Please design the front half of a robot upper arm's cover. Datum: the shoulder axis; x sideways, y rearwards, z up.

- The rear half ends at y = -36. There its outside lies at x ±46 at z -12, ±51 at z -80, ±48.5 at z -145, ±41 at z -200 and ±36 at z -228, and yours meets it flush. Its tongues, 10 mm wide, reach forward over the frame's M4 threads, and your part clamps them. Threads at y -50, z -91, tongue faces at x ±47.5; and at y -45, z -200, faces at x ±37.5.
- A glued dome sits on top at z = -12, centred on y = -44, with a round spigot of 89.6 mm diameter, 4 mm deep.
- At the bottom the frame's shelf passes through, from z -230 to -224: a disc of 58 mm on y = -44, and a bar 60 mm wide reaching to y = -58.
- Inside, a circuit board 56 mm wide faces you at y = -76 from z -143 to -23, and a warm regulator reaches y = -75 from z -211 to -163.
- The forearm folds up in front. At z = -228 stay within x ±42 and y -82.

It carries only itself, the dome and knocks. Ten a year.

This is a skin and not a structure, so it gets a 2.3 mm wall. Ten a year of a doubly curved form suits PA12 powder, printed lying on the split.

The half is widest, 103 mm across, about 80 mm below the shoulder. It tapers to 72 mm across and y = -77 at the bottom, which leaves the forearm its room.

Inside, pads end 0.1 mm outside the rear half's tongues. One M4 screw on each side at each height then clamps both halves to the frame. The upper screws sit on flat faces and the lower ones are countersunk.

The top ring is 4 mm deep, with an 89.9 mm opening that centres the dome's spigot for gluing. The floor has 0.3 mm of air round the shelf, so the shelf doesn't push on the skin; the frame's bending reaches it only through the four screws. Two slots, 3 mm wide, in the floor let air in to the regulator, but the shelf's disc covers more than half of each: only 25 of 60 mm² stay open. So the front wall has two more slots at the regulator's foot, 3 mm wide and 15 mm high, at x ±7 from z -220 to -205. They add 43 mm² each, which makes 136 mm² in all, where the floor's slots would give 120 if nothing covered them.

CAD program (FreeCAD, mm):

```python
"""Front shell."""

import math
import FreeCAD as App
import Part
from FreeCAD import Vector

ARM_Y = -44  # the upper arm hangs in front of the shoulder axis
UPPER_ARM = 290
TOE_IN = 25  # the elbow is turned toward the body
ELBOW_AHEAD = 14  # of the upper arm's centre line
M4_FREE = 4.5
M4_SINK = 9.1
MOTOR_D = 36
PLATE_Y = (-36, -28)
DOME_R, LEDGE, SHELL_WALL = 46, 12, 2.3
UPPER_ROWS = [(LEDGE, 47, 2, -94, 2.2), (22, 48, 4, -97, 2.2), (45, 50, 6, -99, 2.3), (80, 51.5, 8, -100, 2.3), (115, 51, 7, -99, 2.3), (145, 49, 5, -96, 2.3),
              (170, 45.5, 2, -91, 2.2), (200, 41.5, -1, -85, 2.2), (217, 39.5, -2, -81, 2.2), (224, 38.5, -3, -79, 2.2), (228, 36, -5, -77, 2.2)]
SHELL_SCREWS = [(-91, -50, 38, 47.5, 51), (-200, -45, 32, 37.5, 41)]  # z, y, and x of frame, tongue and head
WEB_Y = -58
VENT_W = 3
FLOOR_VENT_Y = -74
FRONT_VENT_X, FRONT_VENT_Z = 7, (-220, -205)  # make up for the floor's slots, which the shelf's disc half covers
KNUCKLE_TOP = 60
KNUCKLE_FLANGE_R = 29
SHELF_T = 6
WORM_MODULE = 1.5
WORM_D = 18
WHEEL_TEETH = 30
WORM_X = -(WORM_D + WORM_MODULE * WHEEL_TEETH) / 2
X, Y, Z = Vector(1, 0, 0), Vector(0, 1, 0), Vector(0, 0, 1)
SIDES = (-1, 1)


def polar(r, angle):
    return r * math.cos(math.radians(angle)), r * math.sin(math.radians(angle))


def oval(half_w, half_h, n, angle):
    """The point of a full oval that lies at this angle."""
    c, s = polar(1, angle)
    return polar((abs(c / half_w) ** n + abs(s / half_h) ** n) ** (-1 / n), angle)


ELBOW_IN_ARM = App.Placement(Vector(0, ARM_Y, -UPPER_ARM), App.Rotation(Z, -90 - TOE_IN)) * App.Placement(Vector(ELBOW_AHEAD, 0, 0), App.Rotation())
SHELF_Z = KNUCKLE_TOP - UPPER_ARM


def bore(d, depth, place, way=Z, above=0):
    """A hole that goes down from this place, against way, and starts this far above it."""
    return Part.makeCylinder(d / 2, depth + above, place - way * depth, way)


def sink(head, place, way):
    """A countersink of 90 degrees."""
    return Part.makeCone(0, head / 2 + 0.5, head / 2 + 0.5, place - way * (head / 2), way)


def block(x, y, z):
    return Part.makeBox(abs(x[1] - x[0]), abs(y[1] - y[0]), abs(z[1] - z[0]), Vector(min(x), min(y), min(z)))


def slot(start, end, width, depth):
    """A slot between two centres, extruded by the vector depth."""
    along = (end - start).normalize() * (width / 2)
    across = along.cross(Vector(depth).normalize())
    curves = [
        Part.LineSegment(start + across, end + across),
        Part.Arc(end + across, end + along, end - across),
        Part.LineSegment(end - across, start - across),
        Part.Arc(start - across, start - along, start + across),
    ]
    return Part.Face(Part.Wire([c.toShape() for c in curves])).extrude(depth)


def even(rows, count):
    """Rows at even steps, on curves that pass through the given ones and never overshoot them."""
    steps = [math.hypot(b[0] - a[0], max(abs(v - u) for u, v in zip(a[1:5], b[1:5]))) for a, b in zip(rows, rows[1:])]
    rates = [[(v - u) / h for u, v in zip(a, b)] for a, b, h in zip(rows, rows[1:], steps)]
    slopes = [rates[0], *([2 * p * q / (p + q) if p * q > 0 else 0 for p, q in zip(a, b)] for a, b in zip(rates, rates[1:])), rates[-1]]
    for i in range(count):
        s, k = i * sum(steps) / (count - 1), 0
        while k < len(steps) - 1 and s > steps[k]:
            s, k = s - steps[k], k + 1
        t, h = s / steps[k], steps[k]
        yield [(1 + 2 * t) * (1 - t) ** 2 * a + t * (1 - t) ** 2 * h * p + t * t * (3 - 2 * t) * b + t * t * (t - 1) * h * q for a, b, p, q in zip(rows[k], rows[k + 1], slopes[k], slopes[k + 1])]


def body(rows, wall, place, count):
    """A smooth solid along x through rows of (x, y0, y1, z0, z1, fullness); with wall, the room inside it."""
    wires = []
    for x, y0, y1, z0, z1, n in even(rows, count):
        unit = [oval(1, 1, n, a - 100) for a in range(0, 360, 15)]
        points = [place.multVec(Vector(x, (y0 + y1) / 2 + u * ((y1 - y0) / 2 - wall), (z0 + z1) / 2 + v * ((z1 - z0) / 2 - wall))) for u, v in unit]
        curve = Part.BSplineCurve()
        curve.interpolate(Points=points, PeriodicFlag=True, Parameters=[float(i) for i in range(len(points) + 1)])
        wires.append(Part.Wire([curve.toShape()]))
    return Part.makeLoft(wires, True, False, False, 8)


def opened(rows, start=1, end=1):
    """The same rows with their ends moved outward, for a room that runs past an open end."""
    return [(rows[0][0] - start, *rows[0][1:]), *rows[1:-1], (rows[-1][0] + end, *rows[-1][1:])]


DOWN_THE_ARM = App.Placement(Vector(0, 0, 0), App.Rotation(Vector(0, 0, -1), X, Vector(0, -1, 0), "XZY"))


def upper_arm(wall=0):
    rows = [(depth, -w, w, -rear, -front, n) for depth, w, rear, front, n in UPPER_ROWS]
    return body(opened(rows, -4, -SHELL_WALL) if wall else rows, wall, DOWN_THE_ARM, 24)


def shell_floor():
    """The opening in which the frame's shelf stands."""
    return [
        bore(2 * KNUCKLE_FLANGE_R + 0.6, SHELF_T + 1, Vector(0, ARM_Y, SHELF_Z + SHELF_T + 1)),
        bore(MOTOR_D + 1.6, SHELF_T + 1, ELBOW_IN_ARM.multVec(Vector(WORM_X, 0, KNUCKLE_TOP + SHELF_T + 1))),
        block((-30.3, 30.3), (WEB_Y - 0.3, PLATE_Y[1] + 0.3), (SHELF_Z, SHELF_Z + SHELF_T + 1)),
    ]


shell = upper_arm().cut(upper_arm(SHELL_WALL))
cuts = []
for side in SIDES:
    way = X * side
    for z, y, _, tongue, head in SHELL_SCREWS:
        shell = shell.fuse(block((side * (tongue - 1), side * (head - 1.2)), (y - 6, y + 6), (z - 6, z + 6)))
        cuts.append(block((0, side * (tongue + 0.1)), (y - 7, 0), (z - 7, z + 7)))
        cuts.append(bore(M4_FREE, 6, Vector(side * head, y, z), way, above=2))
    z, y, _, _, head = SHELL_SCREWS[0]
    cuts.append(bore(9.5, 0, Vector(side * head, y, z), way, above=2))
    z, y, _, _, head = SHELL_SCREWS[1]
    cuts.append(sink(M4_SINK, Vector(side * head, y, z), way))
    cuts.append(bore(9.6, 0, Vector(side * (head + 0.25), y, z), way, above=2))
cuts.append(bore(2 * DOME_R - 2.1, 5, Vector(0, ARM_Y, -LEDGE), above=1))
cuts.extend(shell_floor())
for side in SIDES:
    cuts.append(slot(Vector(side * 21, WEB_Y - 5, SHELF_Z), Vector(side * 7, FLOOR_VENT_Y, SHELF_Z), VENT_W, Z * SHELF_T))
    low, high = [Vector(side * FRONT_VENT_X, -70, z) for z in (FRONT_VENT_Z[0] + VENT_W / 2, FRONT_VENT_Z[1] - VENT_W / 2)]
    cuts.append(slot(low, high, VENT_W, Y * -20))  # through the front wall only
cuts.append(block((-60, 60), (PLATE_Y[0] - 0.2, 20), (0, -UPPER_ARM)))

for tool in cuts:
    shell = shell.cut(tool)

result = shell.removeSplitter()
Part.show(result)
```
